- Job: front wall of a sewer camera's tilting head. It carries the window and a ring of lights and closes the head.
- Datum: the tilt axis at the head's centre; y along that axis, z toward the view.
- Head: front face at z = 23, opening 64 x 37 mm with corners of 6.5 mm radius and an O-ring groove reaching y = ±19.7; M2 threads at (±22, ±21.5).
- Window unit: M28 x 1 from z = 21.5 to 29, screwed in from the front; its 38 mm flange lies at z = 37.
- Light ring: clear, 46.2 mm outside, z = 33.4 to 37, with an O-ring round it. Its circuit board, 43.4 mm outside, has its back at z = 31; wires leave backward at x = -18.5.
- Fork: arms at y = ±25. Nothing may pass 47 mm from the tilt axis as the head turns.
- 0.5 bar inside, 5 m of water outside; scraping on pipe walls.
- 150 a year.

Two fork arms and a turning circle draw the outline. The plate is 49 mm wide between the arms, 0.5 mm clear of each. Its front slopes away on both sides, so the farthest corner passes 46.7 mm from the tilt axis.

It scrapes along pipe walls, so I mill it from 316 stainless bar. A spigot of 1.5 mm centres it in the head's opening.

The middle is a stair of bores. A 46.4 mm seat takes the light ring and its O-ring; a 43.8 mm step below takes the board; the M28 thread holds the window unit, whose flange traps the ring. A small slot lets the wires through.

Between the head's seal groove and the plate's edge there are only 4.8 mm, so the screws are M2, in 4.4 mm counterbores. With 0.5 bar inside they share about 130 N, or 33 N each. The front also has two long slots near its sides and two short ones below.

CAD program (build123d, mm):

```python
"""Face plate."""

from build123d import *

POCKET_R = 6.5  # corners of deep pockets
SPIGOT = 1.5
CAMERA_R = 41
HEAD_HALF = 24.5
HEAD_FRONT = 23
FACE_Z = 37
HEAD_POCKET = (64, 37)
FACE_SCREWS = [(x, y) for x in (22, -22) for y in (21.5, -21.5)]
FACE_RECESSES = [((3.6, 19), [(35.2, 0), (-35.2, 0)], 10), ((5.5, 9), [(29, -14), (-29, -14)], 5)]  # size, places, depth
RING_R = 23.2
RING_LEDGE_R = 21.9
RING_SEAT = 33.4
RING_FLOOR = 31
RING_WIRE_X = -18.5
CLEARANCE = {1.6: 1.8, 2: 2.4, 2.5: 2.9, 3: 3.4, 4: 4.5, 5: 5.5, 6: 6.6, 8: 9}  # ISO 273, medium
COUNTERBORE = {2: 4.4, 3: 6.4}  # an ISO 4762 head has more room than its shank
BELOW, ABOVE = (Align.CENTER, Align.CENTER, Align.MAX), (Align.CENTER, Align.CENTER, Align.MIN)


def both_sides(half):
    """A symmetric outline from its right half."""
    return [*half, *[(-p[0], *p[1:]) for p in reversed(half)]]


def outline(plane, corners):
    """A polygon; a third number rounds that corner."""
    turn = sum(p[0] * q[1] - q[0] * p[1] for p, q in zip(corners, [*corners[1:], corners[0]]))
    with BuildSketch(plane) as sketch:
        Polygon(*[p[:2] for p in corners[::1 if turn > 0 else -1]], align=None)
        for p in corners:
            if len(p) > 2:
                fillet(sketch.vertices().sort_by_distance((p[0], p[1], 0))[0], p[2])
    return sketch.sketch


def rounded(plane, size, radius, at=((0, 0),), grow=0):
    """Rectangles with round corners, or slots, grown all round by so much."""
    width, height, radius = size[0] + 2 * grow, size[1] + 2 * grow, radius + grow
    with BuildSketch(plane) as sketch:
        with Locations(*at):
            if 2 * radius > min(width, height) - 0.001:
                SlotOverall(max(width, height), min(width, height), rotation=0 if width > height else 90)
            else:
                RectangleRounded(width, height, radius)
    return sketch.sketch


def spots(plane, points, flip=False):
    """Places on a plane, looking along its normal or against it."""
    return [plane.location * Pos(*p) * Rot(180 * flip, 0, 0) for p in points]


def holes(places, diameter, depth, lead_in=0):
    with Locations(*places):
        Cylinder(diameter / 2, depth, align=BELOW, mode=Mode.SUBTRACT)
        if lead_in:
            Cone(diameter / 2, diameter / 2 + lead_in, lead_in, align=BELOW, mode=Mode.SUBTRACT)


front, edge = Plane.XY.offset(FACE_Z), CAMERA_R - 2
with BuildPart() as plate:
    facets = both_sides([(edge + 0.5, HEAD_FRONT), (edge + 0.5, HEAD_FRONT + 1.5), (34, FACE_Z - 5), (26, FACE_Z)])
    extrude(outline(Plane.XZ, facets), HEAD_HALF, both=True)
    Cylinder(edge, FACE_Z, align=ABOVE, mode=Mode.INTERSECT)
    extrude(rounded(Plane.XY.offset(HEAD_FRONT), HEAD_POCKET, POCKET_R, grow=-0.1), -SPIGOT)
    holes([front.location], 2 * RING_R, FACE_Z - RING_SEAT, 0.3)
    holes([front.location], 2 * RING_LEDGE_R, FACE_Z - RING_FLOOR)
    holes([front.location], 28, FACE_Z)
    extrude(rounded(Plane.XY.offset(RING_FLOOR), (5.5, 8), 2.75, [(RING_WIRE_X, 0)]), -RING_FLOOR, mode=Mode.SUBTRACT)
    for size, places, depth in FACE_RECESSES:
        extrude(rounded(front, size, size[0] / 2, places), -depth, mode=Mode.SUBTRACT)
    holes(spots(front, FACE_SCREWS), CLEARANCE[2], FACE_Z - HEAD_FRONT)
    holes(spots(front, FACE_SCREWS), COUNTERBORE[2], 2.3)

result = plate.part
```
